This is the top cover of the engine bay on a radio-controlled slope carrier. It keeps rain off the engine and carries the coolant header tank, about 2 kg when full.

Datum is the bay's centre: x to the left, y to the rear. The cover lies on two rails, 31.75 mm wide, at x = ±197. Hoops close the bay at y = ±406, and the doors' skins begin at x = ±218. The door hinges are screwed through the cover into M5 threads in the rails, at x = ±199.7 and y = ±18, ±267 and ±303.

Three things come through. The exhaust pipe, 44.5 mm, is at (150, -232) and rocks 12 mm any way with the engine. The aerial has an M10 stud at (100, -97). The tank's 44 mm cap is at (-133, 220) and has to pass from below; the tank has M6 threads 30 mm to each side of it and 75 mm before and behind. Quantity: 60 a year.

Nothing here needs a fold: the rails carry both long edges, and the load is a 2 kg tank. So the roof is a flat blank of 1.9 mm S355, laser-cut and powder-coated.

It measures 432 × 798 mm. That leaves 2 mm to the line of each door and 7 mm to each hoop, so it drops in without fitting.

All the rest is holes. Twelve of 5.5 mm take the hinge screws, which also hold the roof down. The exhaust gets 74.5 mm, 15 mm all round the pipe, against 12 mm of rocking. But a pipe that rises straight at x = 150 passes only 8.9 mm from the left rail, and strikes it 3.1 mm short of its full rocking. So the silencer's designer is asked to lean the outlet inward by 6 mm over the 184 mm from the silencer's axis to the roof, about 2°; moved over bodily, it would stick out 3.2 mm past the silencer's side. The hole is centred where the pipe then comes through, at x = 144. That leaves 13.8 mm at the rail's lower edge and 14.9 mm at its top. The aerial's stud has 10.5 mm. The tank's cap has 48 mm, so the tank can be offered up from below with its cap on, and four 6.6 mm holes take its screws.

The part in FreeCAD (millimetres):

```python
"""Roof."""

import FreeCAD as App
import Part
from FreeCAD import Vector

SIDES = (1, -1)  # left, right
GAUGE_14 = 1.9
CLEAR = {3: 3.4, 4: 4.5, 5: 5.5, 6: 6.6, 8: 9, 10: 11, 12: 13.5, 14: 15.5, 16: 17.5}
HOOP_Y = 469.5
HOOP_W = 127
BAY_Y = HOOP_Y - HOOP_W / 2  # half the length between the hoops
ROOF_X, ROOF_Z = 218, 1035
DOOR_X = 360
DOOR_KNEE_Z = 755
DOOR_HINGE_Y = (-285, 0, 285)
HINGE_T = 6
HINGE_HOLES = [(-18, 22), (18, 22)]
PIPE_AT = (144, -232)  # at the roof: the silencer's outlet leans 6 inward, to clear the left rail
PIPE_D = 44.45
AERIAL_AT = (100, -97)
HEADER_AT = (-133, 220)
HEADER_SCREWS, HEADER_NECK = [(x, y) for x in (-30, 30) for y in (-75, 75)], 30


def holes(d, points):
    """Cutters for round holes through the sheet."""
    return [Part.makeCylinder(d / 2, GAUGE_14 + 2, Vector(x, y, -1)) for x, y in points]


# outward normal of the door's upper slope
DOOR_SLOPE = Vector(ROOF_Z - DOOR_KNEE_Z, 0, DOOR_X - ROOF_X)
DOOR_SLOPE.normalize()


def hinge_holes():
    """The screws of the hinge leaves on the roof, on the left side."""
    pin_x = ROOF_X + DOOR_SLOPE.x * HINGE_T / (1 + DOOR_SLOPE.z)
    return [(pin_x - y, hinge_y + x) for hinge_y in DOOR_HINGE_Y for x, y in HINGE_HOLES]


def make_roof():
    width, length = 2 * ROOF_X - 4, 2 * BAY_Y - 14
    roof = Part.makeBox(width, length, GAUGE_14, Vector(-width / 2, -length / 2, 0))
    corners = [e for e in roof.Edges if e.BoundBox.ZLength > GAUGE_14 / 2]
    roof = roof.makeFillet(5, corners)

    cutters = holes(CLEAR[5], [(s * x, y) for x, y in hinge_holes() for s in SIDES])
    cutters += holes(PIPE_D + 30, [PIPE_AT])  # the engine rocks on its mounts
    cutters += holes(10.5, [AERIAL_AT])
    cutters += holes(HEADER_NECK + 18, [HEADER_AT])
    cutters += holes(CLEAR[6], [(HEADER_AT[0] + x, HEADER_AT[1] + y) for x, y in HEADER_SCREWS])
    return roof.cut(cutters)


result = make_roof()
Part.show(result)
```
